- Closes the top of an L-shaped photoresist pump case and carries its socket and supply valve. 1,000 a year.
- Datum: x from the low end, y from mid-width, z from the base.
- Case top: z 118 up to x 127, then z 200. Covers' inner faces: y ±28. Their M3 screws, in dimples reaching y ±26: (x, z) (19, 112), (141, 194), (212.5, 173.5).
- A chassis flange ends at x 12.5; a top plate covers both at z 118.
- Three filter nuts with 14.5 mm collars pass the step at (y, z) (-12, 149), (-12, 164), (12, 167). The frame slides over them 11 mm high, then drops.
- Socket: 43.8 x 8.8 mm body, y 0, z 189.5, facing +x at x 203.5.
- Supply valve, hung below z 178.5: M2.5 threads at x 234, y -18 and -7. Tube tug: 50 N down at x 270.
- Valve bracket: rear face y 18.5, M3 threads at x 228.5, z 151 and 163.
- Flammable solvents; earthed case.

The case steps up, then down to a recessed socket, so one 56 mm wide strip can follow it: deck, step wall, roof, socket wall and shelf. It is 1.5 mm stainless steel 304, laser-cut and folded, which needs no large mould and conducts to earth. A 3 mm hole in the roof takes an earth stud.

- The step wall's window is 39 mm wide. The nut collars span 38.5 mm, which leaves 0.25 mm a side.
- Its lower edge is at z 126. With the frame 11 mm high that edge is at 137, still under the lowest collar at 141.75.
- A tongue of the shelf carries the valve on two countersunk M2.5 screws.
- A tug on the supply tube acts 66.5 mm beyond the socket wall. A 13 mm wide stay, folded down from the shelf, passes load to the valve bracket; without it the thin shelf would be a plain cantilever whenever the covers are off.
- Six tabs at y ±26 meet the cover dimples and hold clinch nuts, as the sheet has room for only three M3 threads. Their 4.2 mm holes lie 0.9 mm from the bend at deck and roof and 1.4 mm at the shelf, where 3 mm, twice the sheet, is usual. Cut to size by the laser, they would be pulled oval in folding and spoil the nuts' grip, so the laser cuts them at 2 mm and they are drilled to 4.2 mm after folding. The small holes still lie only 2 mm from the bend at deck and roof and may pull a little, but the drill takes off 1.1 mm all round. This adds six holes to drill in each frame. The program draws the finished frame, so the flat blank for the laser needs these six holes reduced to 2 mm.

The part in CadQuery (millimetres):

```python
"""Upper frame."""

import cadquery as cq

WIDTH = 58
HEIGHT = 200
STEP_X, DECK_Z = 127, 118
COVER_T, FRAME_T, BEND_R = 1, 1.5, 1.5
HALF = WIDTH / 2 - COVER_T
CORNER_R = 3
STEP_R = 2
DIMPLE_DEPTH = 2
DECK_TAB = (19, 112)
ROOF_TAB = (141, 194)
SHELF_TAB = (212.5, 173.5)
TAB_W, TAB_END, TAB_NOTCH, TAB_RELIEF, TAB_RELIEF_DEPTH = 10, 5, 15, 1, 3.8
TAB_Y = HALF - DIMPLE_DEPTH
WINDOW_W, WINDOW_TOP = 39, 192.5
WINDOW_BOTTOM = 126
SOCKET_WALL_X, SHELF_Z = 203.5, 180
TONGUE_X, TONGUE_Y = 246, (-HALF, -1.5)
STAY_X, STAY_ROOT_Y, STAY_FOOT_Z, STAY_SCREW_Z = (222, 235), 16, 146, (151, 163)
SOCKET_Z = 189.5
SOCKET_HOLE = (44, 9)
EARTH_AT = (153, 21)
CLEAR = {2: 2.4, 2.5: 2.9, 3: 3.4, 4: 4.5}
CLINCH_HOLE = 4.2  # finished size: laser-cut at 2 in the flat blank, drilled out after folding
SINK_D = {2.5: 5.5, 3: 6.3}
SINK_HOLE = {2.5: 3, 3: 3.8}
IN_TIP = (274.5, -12.5, 159)
DRAIN_TIP = (270.5, 7.5, 116.5)
VALVE_X = 234
VALVE_UNDER = 6.5
BASE_T = 3
BASE_SCREW_PITCH = 11
BRACKET_Y = DRAIN_TIP[1] + VALVE_UNDER + BASE_T


def folded_section(workplane, *corners):
    """The section of a folded frame sheet, from the corners of its middle line."""
    radius = BEND_R + FRAME_T / 2
    corners = [cq.Vector(*corner) for corner in corners]
    last = len(corners) - 2
    there, back = [], []
    for i, (a, b) in enumerate(zip(corners, corners[1:])):
        along = (b - a).normalized()
        across = cq.Vector(-along.y, along.x) * (FRAME_T / 2)
        start = a + along * (radius if i > 0 else 0)
        end = b - along * (radius if i < last else 0)
        there = there + [(start + across, end + across)]
        back = [(end - across, start - across)] + back

    section = workplane.moveTo(there[0][0].x, there[0][0].y)
    for face in (there, back):
        for i, (start, end) in enumerate(face):
            if i > 0:
                section = section.tangentArcPoint(start, relative=False)
            elif face is back:
                section = section.lineTo(start.x, start.y)
            section = section.lineTo(end.x, end.y)
    return section.close()


def cover_tabs(body, screw, sheet_z):
    """A pair of tabs for clinch nuts, set in from notches in the level sheet whose middle lies at sheet_z."""
    x, z = screw
    tip = z + (TAB_END if z > sheet_z else -TAB_END)
    root = TAB_Y - TAB_RELIEF_DEPTH
    for side in (-1, 1):
        notch = cq.Workplane(origin=(x, side * (TAB_Y + HALF) / 2, sheet_z)).box(TAB_NOTCH, HALF - TAB_Y, FRAME_T)
        relief = cq.Workplane(origin=(x, side * (root + HALF) / 2, sheet_z)).box(
            TAB_W + 2 * TAB_RELIEF, HALF - root, FRAME_T
        )
        middle = side * (TAB_Y - FRAME_T / 2)
        tab = folded_section(
            cq.Workplane("YZ", origin=(x, 0, 0)), (side * root, sheet_z), (middle, sheet_z), (middle, tip)
        ).extrude(TAB_W / 2, both=True)
        body = body.cut(notch).cut(relief).union(tab)
    holes = cq.Workplane("XZ", origin=(x, 0, z)).circle(CLINCH_HOLE / 2).extrude(HALF, both=True)
    return body.cut(holes)


def filter_window():
    """The filter nuts pass through this arch."""
    spring_line = WINDOW_TOP - WINDOW_W / 2
    return (
        cq.Workplane("YZ", origin=(STEP_X, 0, 0))
        .moveTo(-WINDOW_W / 2, spring_line)
        .lineTo(-WINDOW_W / 2, WINDOW_BOTTOM)
        .lineTo(WINDOW_W / 2, WINDOW_BOTTOM)
        .lineTo(WINDOW_W / 2, spring_line)
        .threePointArc((0, WINDOW_TOP), (-WINDOW_W / 2, spring_line))
        .close()
        .extrude(FRAME_T)
        .edges("|X and <Z")
        .fillet(CORNER_R)
    )


mid, shelf_end, stay_y = FRAME_T / 2, SHELF_TAB[0] + TAB_W / 2, BRACKET_Y + 1.5 * FRAME_T
upper = folded_section(
    cq.Workplane("XZ"),
    (DECK_TAB[0] - TAB_W / 2, DECK_Z - mid),
    (STEP_X + mid, DECK_Z - mid),
    (STEP_X + mid, HEIGHT - mid),
    (SOCKET_WALL_X - mid, HEIGHT - mid),
    (SOCKET_WALL_X - mid, SHELF_Z - mid),
    (shelf_end, SHELF_Z - mid),
).extrude(HALF, both=True)

# the tongue carries the supply valve
tongue = (
    cq.Workplane(origin=(0, 0, SHELF_Z))
    .polyline([
        (shelf_end, TONGUE_Y[0]),
        (TONGUE_X, TONGUE_Y[0]),
        (TONGUE_X, TONGUE_Y[1]),
        (STAY_X[1], TONGUE_Y[1]),
        (STAY_X[1], STAY_ROOT_Y),
        (shelf_end, STAY_ROOT_Y),
    ])
    .close()
    .extrude(-FRAME_T)
)

# a stay, screwed to the valve bracket, closes the frame at the port end
stay = folded_section(
    cq.Workplane("YZ", origin=(STAY_X[0], 0, 0)),
    (STAY_ROOT_Y, SHELF_Z - mid),
    (stay_y, SHELF_Z - mid),
    (stay_y, STAY_FOOT_Z),
).extrude(STAY_X[1] - STAY_X[0])

upper = (
    upper.union(tongue)
    .union(stay)
    .copyWorkplane(cq.Workplane("XZ", origin=(sum(STAY_X) / 2, BRACKET_Y, 0)))
    .pushPoints([(0, z) for z in STAY_SCREW_Z])
    .hole(CLEAR[3])
    .edges("|Z and >X")
    .fillet(STEP_R)
)
for screw, top in ((DECK_TAB, DECK_Z), (ROOF_TAB, HEIGHT), (SHELF_TAB, SHELF_Z)):
    upper = cover_tabs(upper, screw, top - mid)

socket = cq.Workplane("YZ", origin=(SOCKET_WALL_X, 0, SOCKET_Z)).rect(*SOCKET_HOLE).extrude(-FRAME_T)
upper = upper.cut(filter_window()).cut(socket)

upper = (
    upper.copyWorkplane(cq.Workplane("XY", origin=(VALVE_X, IN_TIP[1], SHELF_Z)))
    .pushPoints([(0, side * BASE_SCREW_PITCH / 2) for side in (-1, 1)])
    .cskHole(SINK_HOLE[2.5], SINK_D[2.5], 90)
)
upper = upper.copyWorkplane(cq.Workplane("XY", origin=(*EARTH_AT, HEIGHT))).hole(3)

result = upper
```
